Each armrest of a standing wheelchair ends in a small platform for the hand: a joystick on the right, a switch box with an upright grip on the left. One part must suit both. A user pulling himself up loads the grip with 300 N rearward, 116 mm above the platform.

Datum: the wrist pad's rear end, on the centre line. The pad is 141 mm long and 42 mm wide. Both controls have four M5 threads underneath, at 175 and 195 mm and 14 mm to each side. The joystick's base is 66 mm wide from 145 mm on; its 14 mm plug enters from below at 156 mm, 20 mm to the right. The switch box is 40 mm wide and begins at 167 mm; its bottom lid begins at 209.5 mm and must come off. Below lies the top edge of a 5 mm steel bar, from 20 to 215 mm, 4.5 mm inboard of the centre line. Used in rain; 300 a year.

The grip decides the strength. 300 N at 116 gives 35 N m, which pulls on each front screw with nearly 600 N. The screws farther from the bar hang 16 beyond its face, so the plate bends there; at 4 mm thick I estimate about 90 MPa. S355 leaves a good margin for a harder pull.

The outline follows what lies on it: 42 wide under the wrist pad, then 70 wide under the controls. It ends at 209, just short of the switch box's lid.

Four 5.5 holes take the M5 screws, which clear the bar between them. The inboard heads, 9.5 across, pass it by only 2.25, and a 3 mm fillet would lie under them: on that face the weld stops at 168 and starts again at 202. The joystick's plug needs a 16 mm hole on one side only, but I cut one on each side, so the plate is symmetrical and fits either arm. On the left both would stay open beside the hand, and a 16 mm hole can trap a finger, so there a snap-in plastic plug for 4 mm plate closes each, pushed in after coating. Its head may be up to 20 across, which leaves 5 to the wrist pad and 1 to the switch box. Below the plate it may reach 4 at most: when the controls are slid back, the inboard plug passes over the edge of the arm's beam, whose top lies 5 under the plate. The program draws the plate alone, without the plugs. A flat laser-cut blank, welded to the bar and powder coated, needs no bending.

CAD program (CadQuery, mm):

```python
"""Control deck. x forward, y to the left; the wrist pad's rear end lies at x = 325, the underside on z = 0."""

import cadquery as cq

SIDES = (-1, 1)  # right, left
CLEAR = {3: 3.4, 4: 4.5, 5: 5.5, 6: 6.6, 8: 9, 10: 11, 12: 12.2}  # clearance holes by thread
DECK_T = 4
CONTROL_BOLTS = [(x, y) for x in (500, 520) for y in (-14, 14)]
DECK_HOLE = (481, 20)
BUS_PLUG = (14, 19, 26)

result = (
    cq.Workplane("XY")
    .polyline([(325, -21), (462, -21), (466, -35), (534, -35), (534, 35), (466, 35), (462, 21), (325, 21)])
    .close()
    .extrude(DECK_T)
    .edges("|Z")
    .fillet(4)
    .faces(">Z")
    .workplane(origin=(0, 0, 0))
    .pushPoints(CONTROL_BOLTS)
    .hole(CLEAR[5])  # the weld on the bar's inboard face leaves out x = 493 to 527, for the screws' heads
    .pushPoints([(DECK_HOLE[0], s * DECK_HOLE[1]) for s in SIDES])
    .hole(BUS_PLUG[0] + 2)  # pass the joystick's plug, on either arm; on the switch box's arm, snap-in plastic plugs, at most 4 deep below the plate, close both
)
```
